A small toy car has two gearmotors lying flat on its circuit board. This part holds one of them down.

- Motor can: 12 mm wide with round sides, 10 mm high over its flats, 15 mm long. Measure along it from the gearbox end.
- Two dents in the top flat, each 0.9 x 4.5 mm and 0.4 mm deep, 2.2 mm either side of the axis, centred at 6 mm.
- The board is 1.6 mm thick and has two 2.4 mm holes for fixing, 9.8 mm either side of the axis, at 5 mm.
- A battery box sits above on a foam pad, 9 mm along the can, 12 mm across and 1 mm thick, centred at 6.8 mm. Its underside is 12.5 mm above the board.
- The wheel lifts the motor against this part with up to 35 N. Stall torque is 0.055 N m.
- The can's size varies slightly, yet it must not rattle.
- 40,000 a year, fitted by hand with a screwdriver.

The part must press a can of varying size onto the board and leave a flat top for the pad. I mould a saddle in ABS, 11.5 mm long and 11.5 mm high, open at both ends so that a plain core can rise through it.

The seat has 0.15 mm play. A crush rib on each shoulder overlaps the can by 0.12 mm, which takes up the variation and centres the motor. The ribs push near the saddle's corners, so the legs are mainly in tension. At 1.2 mm thick they see 35 / (2 x 11.5 x 1.2) = 1.3 MPa.

Two keys reach 0.25 mm into the dents and locate the can lengthwise.

The ears are 4 mm thick and sit flat on the board. Each has a hexagonal pocket, 4.15 mm across flats and 1.8 mm deep, that stops an M2 nut from turning while the screw comes up from below. One screwdriver is then enough.

The model, in CadQuery:

```python
"""Motor clamp. A saddle on the can, x outward along the motor. Its ears, each with a trapped M2 nut, are screwed down flat on the board.
The crush ribs then press the can onto the board; they push toward the saddle's corners, so that legs and roof are pulled and not bent.
The origin is on the board's top under the can's axis, 5.8 mm from the can's gearbox end, and x runs toward that end.
CLAMP_X, EAR_X and GEARBOX_FACE_X count from the car's middle, DENT_Z from the gearbox's outer face."""

import math
import cadquery as cq

DRAFT, SHUT_OFF_DRAFT = 0.5, 3
SIDES = (1, -1)  # either side of the can's axis
MOTOR_W = 12
MOTOR_H = 10
GEARBOX_FACE_X = 44
DENT_X, DENT_Z, DENT_W, DENT_L, DENT_DEPTH = 2.2, -15, 0.9, 4.5, 0.4
M2_CLEAR = 2.4
CLAMP_X, CLAMP_L, CLAMP_WALL = 29.2, 11.5, 1.5
SEAT_PLAY, KEY_PLAY, CAN_CRUSH, CAN_RIB_ANGLE = 0.15, 0.15, 0.12, 40
CLAMP_H = MOTOR_H + CLAMP_WALL
EAR_X, EAR_Y, EAR_W, EAR_H, NUT_POCKET_AF, NUT_POCKET_H = 30, 9.8, 8.2, 4, 4.15, 1.8


def polar(r, angle):
    return r * math.cos(math.radians(angle)), r * math.sin(math.radians(angle))


def level(z):
    return cq.Workplane("XY", origin=(0, 0, z))


def clamp_tunnel():
    """The section of the motor's seat: the N20 can's top, with straight drafted legs and a crush rib on each shoulder."""
    r = MOTOR_W / 2 + SEAT_PLAY
    foot = r + MOTOR_H / 2 * math.tan(math.radians(SHUT_OFF_DRAFT))
    rib_y, rib_z = polar(MOTOR_W / 2 - CAN_CRUSH, CAN_RIB_ANGLE)
    return (
        cq.Sketch()
        .push([(0, MOTOR_H / 2)])
        .circle(r)
        .reset()
        .push([(0, (MOTOR_H + SEAT_PLAY) / 2)])
        .rect(2 * MOTOR_W, MOTOR_H + SEAT_PLAY, mode="i")
        .reset()
        .polygon([(-foot, 0), (foot, 0), (r, MOTOR_H / 2), (-r, MOTOR_H / 2), (-foot, 0)])
        .reset()
        .push([(k * (rib_y + CLAMP_WALL / 2), MOTOR_H / 2 + rib_z + CLAMP_WALL / 2) for k in SIDES])
        .rect(CLAMP_WALL, CLAMP_WALL, mode="s")
        .reset()
        .clean()
    )


ears = [(EAR_X - CLAMP_X, k * EAR_Y) for k in SIDES]
tunnel = cq.Workplane("YZ", origin=(-CLAMP_L, 0, 0)).placeSketch(clamp_tunnel()).extrude(2 * CLAMP_L)
ear_slab = (
    level(0)
    .center(EAR_X - CLAMP_X, 0)
    .slot2D(2 * EAR_Y + EAR_W, EAR_W, 90)
    .extrude(EAR_H, taper=DRAFT)
)
keys = (  # keys in the can's dents
    level(MOTOR_H + SEAT_PLAY)
    .pushPoints([(GEARBOX_FACE_X + DENT_Z - CLAMP_X, k * DENT_X) for k in SIDES])
    .rect(DENT_L - 2 * KEY_PLAY, DENT_W - 2 * KEY_PLAY)
    .extrude(-(SEAT_PLAY + DENT_DEPTH - KEY_PLAY))
)
nut_pockets = (  # ISO 4032 M2
    level(EAR_H)
    .pushPoints(ears)
    .polygon(6, NUT_POCKET_AF / math.cos(math.radians(30)))
    .extrude(-NUT_POCKET_H)
)
screw_holes = level(0).pushPoints(ears).circle(M2_CLEAR / 2).extrude(EAR_H)

clamp = (
    level(0)
    .rect(CLAMP_L, MOTOR_W + 2 * CLAMP_WALL + 0.2)
    .extrude(CLAMP_H, taper=DRAFT)
    .edges(">Z and |X")
    .fillet(1.2)
    .union(ear_slab)
    .cut(tunnel)
    .union(keys)
    .cut(nut_pockets)
    .cut(screw_holes)
)

result = clamp
```
